The lower part of a safe's rear wall needs a lining that covers the bare steel. Nothing is fixed through it.

Heights are from the safe's underside, depths from the front. The steel wall is at depth 374. The side linings are 354 apart, the floor lining's top is at 18, and the upper rear lining begins at 260. A shelf crosses in front with its rear edge at depth 360, between heights 245 and 260. From height 205 up, two steel strips stand 4 mm in from the side linings, up to depth 358.

If its fixing lets go, the lining must neither drop noticeably nor fall into the room. It is fitted through a door opening of 296 x 426. The works cuts wood-based panel; 2,000 a year.

This is a plain rectangle of plastic-faced MDF, 352 x 241 x 12, routed and glued to the steel.

The sizes come from what happens if the glue fails. The lower edge stands 1 mm above the floor lining, so the board can drop only that far. Its face is at depth 362, which is 2 behind the shelf and 4 behind the strips. The shelf catches its upper edge, and the strips catch its sides near the top. It needs no screws.

A width of 352 leaves 1 mm at each side lining. That is more than the opening's 296, but a board only 241 high goes in turned edge-on and then swings flat against the wall. It must go in before the strips and the shelf, because the strips leave only 346 between them.

The part in OpenSCAD (millimetres):

```openscad
// Low back board.
//
// The origin is the middle of the face glued to the steel, at height 139.5 and depth 374;
// x runs across the safe, y up and z toward the door.

$fn = 96;

WIDTH = 390;
HEIGHT = 520;
WALL = 6;
BOARD = 12;
BOARD_GAP = 1;
ROOM_W = WIDTH - 2 * (WALL + BOARD);
ROOM_H = HEIGHT - 2 * (WALL + BOARD);
BACK_BOARD_H = ROOM_H / 2 - 1;
w = ROOM_W - 2 * BOARD_GAP;
h = BACK_BOARD_H;
t = BOARD;

translate([-w / 2, -h / 2, 0])
    cube([w, h, t]);
```
